This part melts the filament in a desktop printer: it takes heat from a cartridge and passes it to the nozzle at up to 280 °C. Datum is the filament axis, at the height where the M6 nozzle, screwed in from below, meets the M6 steel tube screwed in from above. The nozzle's hexagon begins 7.5 mm below the datum; the tube's thread is 5 mm long, and a cold part begins 7.5 mm above. The nozzle must tighten against the tube, not against this part, or plastic leaks. The heater cartridge is 6 × 20 mm with 40 W, the sensor 3 × 15 mm; both lie crosswise and must be replaceable. An air duct stands 14 mm behind the axis. The printer moves this part about, so it should be light. 30,000 are made each year.

Aluminium 6061-T6 spreads the heat well and is light. The block reaches from 7 mm below the datum to 5 mm above. The nozzle's hexagon thus stays 0.5 mm clear, and the nozzle seats on the tube.

Only the threads need that 12 mm height. At the heater's clamp 9 mm is enough, so the section is stepped. It is sawn from a profile of that shape in 16 mm slices, and the block weighs about 8.5 g.

The heater lies 7 mm in front of the axis, with 1 mm of metal between its bore and the thread. A 1 mm slit runs from its bore to the front edge, and an M3 screw closes the jaws on the cartridge. Close contact round the heater keeps it from overheating. The sensor lies 5.5 mm behind the axis, held by a set screw from below.

CAD program (FreeCAD, mm):

```python
"""Heater block. The brief's datum lies at (0, 35, -31); +y runs to the front, +z up."""

import FreeCAD as App
import Part
from FreeCAD import Vector

M3_CLEAR = 3.4
NOZZLE_Y = 35
BLOCK_HALF, BLOCK_Y, BLOCK_Z, BLOCK_STEP = 8, (26.5, 51.5), (-38, -26), (39.5, -29)
HEATER_Y, HEATER_D, SENSOR_Y, SENSOR_D, SENSOR_SCREW_X, BLOCK_SCREW_Y, BLOCK_SLIT = 42, 6, 29.5, 3, 4, 48, 1
BLOCK_MID = (BLOCK_Z[0] + BLOCK_STEP[1]) / 2


def block(x, y, z):
    """A box between limits on each axis."""
    return Part.makeBox(x[1] - x[0], y[1] - y[0], z[1] - z[0], Vector(x[0], y[0], z[0]))


def prism(points, span):
    """A polygon in y and z, extruded along x."""
    corners = [Vector(span[0], y, z) for y, z in points]
    outline = Part.makePolygon(corners + corners[:1])
    return Part.Face(outline).extrude(Vector(span[1] - span[0], 0, 0))


def rounds(axis, centre, d, span):
    """A hole along an axis: its centre is (y, z) along x, (x, y) along z."""
    cylinder = Part.makeCylinder(d / 2, span[1] - span[0])
    if axis == "x":
        # Turns x to y, y to z and z to x, so the seam lies towards +y
        turn = App.Rotation(Vector(1, 1, 1), 120)
        cylinder.Placement = App.Placement(Vector(span[0], *centre), turn)
    else:
        cylinder.translate(Vector(*centre, span[0]))
    return cylinder


def both(half):
    return -half, half


def block_section():
    """In y and z: high enough for two M6 threads at the nozzle, and thin at the heater's clamp."""
    (back, front), (low, top), (step, jaw) = BLOCK_Y, BLOCK_Z, BLOCK_STEP
    return [(back, low), (front, low), (front, jaw), (step, jaw), (step, top), (back, top)]


heater = prism(block_section(), both(BLOCK_HALF))
heater = heater.cut(rounds("z", (0, NOZZLE_Y), 6, BLOCK_Z))
heater = heater.cut(rounds("x", (HEATER_Y, BLOCK_MID), HEATER_D, both(BLOCK_HALF)))
heater = heater.cut(rounds("x", (SENSOR_Y, BLOCK_MID), SENSOR_D + 0.1, both(BLOCK_HALF)))
heater = heater.cut(
    block(both(BLOCK_HALF), (HEATER_Y, BLOCK_Y[1]), (BLOCK_MID - BLOCK_SLIT / 2, BLOCK_MID + BLOCK_SLIT / 2))
)
heater = heater.cut(rounds("z", (0, BLOCK_SCREW_Y), 3, BLOCK_Z))
heater = heater.cut(rounds("z", (0, BLOCK_SCREW_Y), M3_CLEAR, (BLOCK_Z[0], BLOCK_MID)))
heater = heater.cut(rounds("z", (SENSOR_SCREW_X, SENSOR_Y), 3, (BLOCK_Z[0], BLOCK_MID)))

result = heater
Part.show(result)
```
